The inner half and core of a tracked robot's middle wheel turns on a fixed 8 mm axle, on two sealed ball bearings of 8 x 22 x 7 mm. From its inner face outward, the bearings lie at 2 to 9 mm and 15 to 22 mm, with a 6 mm spacer between their inner rings; a nut on the axle clamps rings and spacer together. A guide ring of 28 mm bore sits at 11 to 19 mm, followed by the wheel's outer half, which is centred up to 22 mm. Both are held by M4 screws on a 35 mm circle at 0, 120 and 240° that end 3.8 mm from the inner face, and lined up by a 3 mm dowel at 60°. The outer half has the same 24 teeth, with a groove centred at 0°, and the grooves of both halves must line up under the one belt. The track is an HTD 8M belt on 24 teeth, centred at 15 mm; a sill can load it with 209 N. Make 400 a year.

The belt runs at 15 mm, between the bearings' centres at 5.5 and 18.5 mm, so neither is overhung and 209 N is light for them. The care goes into the nut's clamping force, which must not reach the balls.

Between the two 21.99 mm press seats I leave a shoulder, bored to 19 mm and 5.8 mm wide. The spacer is 6 mm, so the inner rings meet it while the inboard outer ring still stands 0.2 mm off the shoulder. The outboard bearing is pressed home against the shoulder and locates the wheel.

The toothed band is 11 mm wide and 59.7 mm across. Beyond it a spigot, 27.96 mm in diameter and 11 mm long, centres both the guide ring and the outer half; its wall over the bearing is 3 mm. M4 threads run through the band, and the dowel's hole is 2.98 mm for a press fit. It is turned from 6061-T6 bar, then toothed on the mill.

CAD program (FreeCAD, mm):

```python
"""Road wheel hub."""

import math
import FreeCAD as App
import Part
from FreeCAD import Vector

LEAD = 0.4  # lead-in chamfer
PILOT_PLAY = 0.04
M4 = 4
PITCH = 8
CORD_DEPTH, TOOTH_H, TOOTH_R = 0.686, 3.38, 2.55
TRACK_X = 124
END_TEETH, ROAD_TEETH = 28, 24
BAND_W = 11
GUIDE_W = 8
GROOVE_R, TIP_R = 2.75, 0.8
SCREW_CIRCLE = {END_TEETH: 43, ROAD_TEETH: 35}
SPIGOT_D = {END_TEETH: 36, ROAD_TEETH: 28}
WHEEL_SCREWS = 3
DOWEL_ANGLE = 60
DOWEL_PRESS = 2.98


def pitch_r(teeth):
    return teeth * PITCH / math.tau


def tip_r(teeth):
    return pitch_r(teeth) - CORD_DEPTH


def groove_centre_r(teeth):
    return tip_r(teeth) - TOOTH_H + TOOTH_R


GUIDE_X = TRACK_X - GUIDE_W / 2
INNER_X = GUIDE_X - BAND_W
B608_W = 7
B608_SEAL = 19
B608_SEAT = 21.99  # M7
BEARING_RECESS = 2
SPACER_L = 6
SHOULDER_FLOAT = 0.2  # a hub's shoulder is so much shorter than the spacer, so that the jam nut can't load the balls
IDLER_BEARINGS_X = (INNER_X + BEARING_RECESS, INNER_X + BEARING_RECESS + B608_W + SPACER_L)
HUB_END_X = IDLER_BEARINGS_X[1] + B608_W


def polar(radius, angle):
    return radius * math.cos(math.radians(angle)), radius * math.sin(math.radians(angle))


def wheel_screws(teeth):
    return [polar(SCREW_CIRCLE[teeth] / 2, k * 360 / WHEEL_SCREWS) for k in range(WHEEL_SCREWS)]


def dowel_place(teeth):
    return polar(SCREW_CIRCLE[teeth] / 2, DOWEL_ANGLE)


def half_section(*steps):
    """A turned piece's half section on the XZ plane, through (radius, z) or (radius, z, chamfer)."""
    points = [Vector(r, 0, z) for r, z in chamfered(steps)]
    return Part.Face(Part.makePolygon(points + points[:1]))


def chamfered(steps):
    """The corners of a closed half section, with each chamfer as two corners."""
    points = []
    for k, (r, z, *size) in enumerate(steps):
        if not size:
            points.append((r, z))
            continue
        for r2, z2, *_ in (steps[k - 1], steps[(k + 1) % len(steps)]):
            share = size[0] / math.hypot(r2 - r, z2 - z)
            points.append((r + (r2 - r) * share, z + (z2 - z) * share))
    return points


def toothed_outline(teeth):
    """HTD 8M pulley teeth."""
    tip, groove = tip_r(teeth), groove_centre_r(teeth)
    round_r = tip - TIP_R  # where the tip roundings have their centres
    lean = math.degrees(math.acos((round_r**2 + groove**2 - (GROOVE_R + TIP_R)**2) / (2 * round_r * groove)))
    step = 360 / teeth

    edges = []
    for k in range(teeth):
        angle = k * step
        centre = Vector(*polar(groove, angle), 0)
        roundings = []
        for side in (-lean, lean):
            c = Vector(*polar(round_r, angle + side), 0)
            outward = Vector(*polar(1, angle + side), 0)
            inward = (centre - c).normalize()
            middle = (outward + inward).normalize()
            roundings.append((Vector(*polar(tip, angle + side), 0), c + middle * TIP_R, c + inward * TIP_R))
        (tip1, mid1, flank1), (tip2, mid2, flank2) = roundings
        bottom = Vector(*polar(groove - GROOVE_R, angle), 0)
        land = Vector(*polar(tip, angle + step / 2), 0)
        next_tip = Vector(*polar(tip, angle + step - lean), 0)
        edges += [
            Part.Arc(tip1, mid1, flank1).toShape(),
            Part.Arc(flank1, bottom, flank2).toShape(),
            Part.Arc(flank2, mid2, tip2).toShape(),
            Part.Arc(tip2, land, next_tip).toShape(),
        ]
    return Part.Face(Part.Wire(edges))


def spigot_r(teeth):
    return (SPIGOT_D[teeth] - PILOT_PLAY) / 2


def idler_hub_section(teeth):
    """The outboard bearing stops on the shoulder and locates the wheel; the inboard one is then pressed in on both its rings, up to the spacer.
    The spigot centres the guide ring and the cap."""
    # the rim is left at the pitch radius, for the teeth to trim
    rim, length, seat = pitch_r(teeth), HUB_END_X - INNER_X, B608_SEAT / 2
    inboard, outboard = BEARING_RECESS + B608_W + SHOULDER_FLOAT, length - B608_W
    return [(seat, 0, LEAD), (rim, 0), (rim, BAND_W), (spigot_r(teeth), BAND_W), (spigot_r(teeth), length, LEAD), (seat, length, LEAD),
            (seat, outboard), (B608_SEAL / 2, outboard), (B608_SEAL / 2, inboard), (seat, inboard)]


def toothed(section, teeth):
    turned = half_section(*section).revolve(Vector(0, 0, 0), Vector(0, 0, 1), 360)
    return turned.common(toothed_outline(teeth).extrude(Vector(0, 0, HUB_END_X - INNER_X)))


section = idler_hub_section(ROAD_TEETH)
teeth = ROAD_TEETH

half = toothed(section, teeth)
holes = [Part.makeCylinder(M4 / 2, BAND_W, Vector(x, y, 0)) for x, y in wheel_screws(teeth)]
holes.append(Part.makeCylinder(DOWEL_PRESS / 2, BAND_W, Vector(*dowel_place(teeth), 0)))
half = half.cut(holes)

result = half
Part.show(result)
```
